Design the inner half of the right thigh. It joins hip to knee beside the knee's crank, and ties to the outer wall. Two a year.

Datum: x from the leg's middle plane toward the robot's midline, y back, z up from the hip roll axis.
- Hip tongue: face at x = 20, four M5 threads at z = -158.5, y = ±11 and ±26; its underside is at z = -165, that of the hip's ring above it at z = -152.
- Crank's second bearing: 62 x 12 mm at y 0, z -234, starting at x = 20.
- Knee bearing: 26 x 12 mm at y 22, z -368.
- Outer wall: inner face at x = -20; behind the knee drive it offers a face at x = -12 with three M5 threads, 62 mm from the drive's axis, one straight back and one each 60° up and down from there. On the same circle, 45° up and down, two 6 mm dowels stand out 8.2 mm. Two of the drive's M5 screws end flush with that face, 64 mm from the axis, 30° up and down.
- The crank sweeps a 65 mm radius about that axis, on the front side only.
- The folded shank needs a 59 mm radius about y 96.2, z -324.9.
- Cover: lies on the wall's side toward the midline, on three M3 screws at y -58, z -246; y 48, z -197; and y -14, z -350.

At peak torque each bearing takes about 10 kN, along the line between them.

One block gives the wall and both bridges to the outer side, so no joint lies between the two bearings that pull against each other with 10 kN. It is milled from 7075-T6.

The wall is 12 mm thick, the width of both bearings. The large one is bonded into a seat with 0.06 mm of play, which lets it settle in line with the crank. The knee seat is a press fit, finished in line with the outer wall's.

The rear bridge reaches x = -12 and is screwed and dowelled there. It can come within 52 mm of the drive's axis because the crank never swings back. The front bridge has to stay 69 mm away, 4 mm clear of the sweep, and stops 0.2 mm short of the outer wall. Below it the front is left open.

Pockets 8 mm deep lighten the wall and leave 4 mm. The back edge is hollowed to 59.6 mm radius for the shank.

The model, in CadQuery:

```python
"""Right thigh frame. It is drawn as the left one, with x away from the robot's midline, and mirrored at the end."""

import math
import cadquery as cq

PITCH = {3: 0.5}  # ISO 261 coarse threads
CLEAR = {5: 5.5}  # ISO 273 medium holes
SINK = {5: 9.5}  # counterbores
TIGHT = 0.03
RACE = 0.02
LEAD = 0.4
BOND = 0.03
BALL_BEARINGS = {"6908": (40, 46, 62, 12)}  # bore, inner ring's shoulder, outside, width
SIX_ODD = tuple(range(30, 360, 60))
LARGE_BOLT_D = 128  # circle of the case screws
THIGH_TOP, TONGUE, THIGH_IN, THIGH_OUT = -152, -165, 20, 32  # underside of the head ring and of its tongue; faces of the side walls
THIGH_SCREWS = [(y, -158.5) for y in (-26, -11, 11, 26)]
KNEE_DRIVE, KNEE_FLOOR, BULGE = (0, -234), 12, 72.5
KNEE = (22, -368)
KNEE_RANGE = 135
CHEEK_BEARING = "6908"
INNER_COVER_SCREWS = [(-58, -246), (48, -197), (-14, -350)]
ANKLE_DRIVES = (-451, -567)
SHANK_RING = 59


def polar(d, angles, centre=(0, 0)):
    return [(centre[0] + d / 2 * math.cos(math.radians(a)), centre[1] + d / 2 * math.sin(math.radians(a))) for a in angles]


def side(x):
    """The side view's plane at x, to draw in (y, z)."""
    return cq.Workplane("YZ", origin=(x, 0, 0))


def bore(d, spots, start, end):
    return side(start).pushPoints(spots).circle(d / 2).extrude(end - start)


def seat(d, spot, start, end, lead=LEAD):
    """A bore that fits, with a lead-in at its mouth."""
    inward = math.copysign(lead, end - start)
    return (
        cq.Workplane("XY", origin=(0, *spot))
        .polyline([(start, 0), (start, d / 2 + lead), (start + inward, d / 2), (end, d / 2), (end, 0)])
        .close()
        .revolve(360, (0, 0, 0), (1, 0, 0))
    )


def turn(point, centre, angle):
    """A point of a side view, turned about a centre."""
    return polar(2 * math.dist(point, centre), [math.degrees(math.atan2(point[1] - centre[1], point[0] - centre[0])) + angle], centre)[0]


FOLDED_SHANK = (*turn((0, ANKLE_DRIVES[0]), KNEE, KNEE_RANGE), -SHANK_RING - 0.6)
BRIDGE_SCREWS, BRIDGE_DOWELS = polar(124, (-60, 0, 60), KNEE_DRIVE), polar(124, (-45, 45), KNEE_DRIVE)
FRONT_BRIDGE = (-80, -218, -28, TONGUE - 0.3)


def thigh(x0, x1):
    """The thigh from the side: a neck, the bulge round the knee drive, and a hollow behind for the folded shank."""
    # a belt that runs anticlockwise round circles (y, z, radius): a negative radius is a hollow
    circles = [(-33, THIGH_TOP - 3, 3), (-46, -164.5, -10), (*KNEE_DRIVE, BULGE), (-12, -374, 14), (*KNEE, 22),
               FOLDED_SHANK, (*KNEE_DRIVE, BULGE), (46, -164.5, -10), (33, THIGH_TOP - 3, 3)]
    normals = [math.degrees(math.atan2(b[1] - a[1], b[0] - a[0]) - math.acos((a[2] - b[2]) / math.dist(a[:2], b[:2])))
               for a, b in zip(circles, circles[1:] + circles[:1])]
    belt = side(x0)
    for k, c in enumerate(circles):
        start, end = normals[k - 1], normals[k]
        middle = start + (end - start) % 360 / 2 if c[2] > 0 else start - (start - end) % 360 / 2
        first, mid, last = polar(2 * c[2], (start, middle, end), c)
        belt = belt.lineTo(*first) if k else belt.moveTo(*first)
        belt = belt.threePointArc(mid, last)
    return belt.close().extrude(x1 - x0)


def bridge(y0, z0, y1, z1, hollow, end):
    """The part of the thigh's outline within a rectangle and outside the knee drive, from the inner wall to end."""
    window = side(-THIGH_IN).moveTo((y0 + y1) / 2, (z0 + z1) / 2).rect(y1 - y0, z1 - z0).extrude(end + THIGH_IN)
    return thigh(-THIGH_IN, end).intersect(window).cut(bore(hollow, [KNEE_DRIVE], -THIGH_IN, end))


def make_left_thigh_frame():
    """The inner wall with two bridges; the front one is slotted, and the window below it shows the crank, whose second bearing is bonded into the wall."""
    body = (
        thigh(-THIGH_OUT, -THIGH_IN)
        .union(bridge(*FRONT_BRIDGE, 138, THIGH_IN - 0.2))
        .union(bridge(22, -295, 80, -171, 104, KNEE_FLOOR))
    )
    for z, wide in ((-184, 7), (-202, 10)):
        body = body.cut(cq.Workplane("XZ", origin=(0, -28, z)).slot2D(24 + wide, wide).extrude(52))

    depth = THIGH_OUT - THIGH_IN - 4
    ring = side(-THIGH_OUT).moveTo(*KNEE_DRIVE).circle(50).moveTo(*KNEE_DRIVE).circle(37).extrude(depth)
    pocket = (
        side(-THIGH_OUT)
        .polyline([(-42, -289), (-18, -338), (24, -338), (22, -300)])
        .close()
        .extrude(depth)
        .edges("|X")
        .fillet(7)
    )
    body = body.cut(ring).cut(pocket)

    body = body.cut(seat(BALL_BEARINGS[CHEEK_BEARING][2] + 2 * BOND, KNEE_DRIVE, -THIGH_IN, -THIGH_OUT))
    body = body.cut(seat(26 - TIGHT, KNEE, -THIGH_IN, -THIGH_OUT))

    # clearance holes, counterbored from outside
    for spots, head, end in ((THIGH_SCREWS, -THIGH_IN - 6.5, -THIGH_IN), (BRIDGE_SCREWS, KNEE_FLOOR - 38, KNEE_FLOOR)):
        body = body.cut(bore(CLEAR[5], spots, -THIGH_OUT, end)).cut(bore(SINK[5], spots, -THIGH_OUT, head))

    for at in BRIDGE_DOWELS:
        body = body.cut(seat(6 + RACE, at, KNEE_FLOOR, KNEE_FLOOR - 9))
    body = body.cut(bore(6, polar(LARGE_BOLT_D, SIX_ODD, KNEE_DRIVE), KNEE_FLOOR, KNEE_FLOOR - 2))  # room for the tips of the drive's screws

    # blind threads, drilled three pitches deeper
    body = body.cut(bore(3, INNER_COVER_SCREWS, -THIGH_OUT, -THIGH_OUT + 7))
    return body.cut(bore(3 - PITCH[3], INNER_COVER_SCREWS, -THIGH_OUT, -THIGH_OUT + 7 + 3 * PITCH[3]))


result = make_left_thigh_frame().mirror("YZ")
```
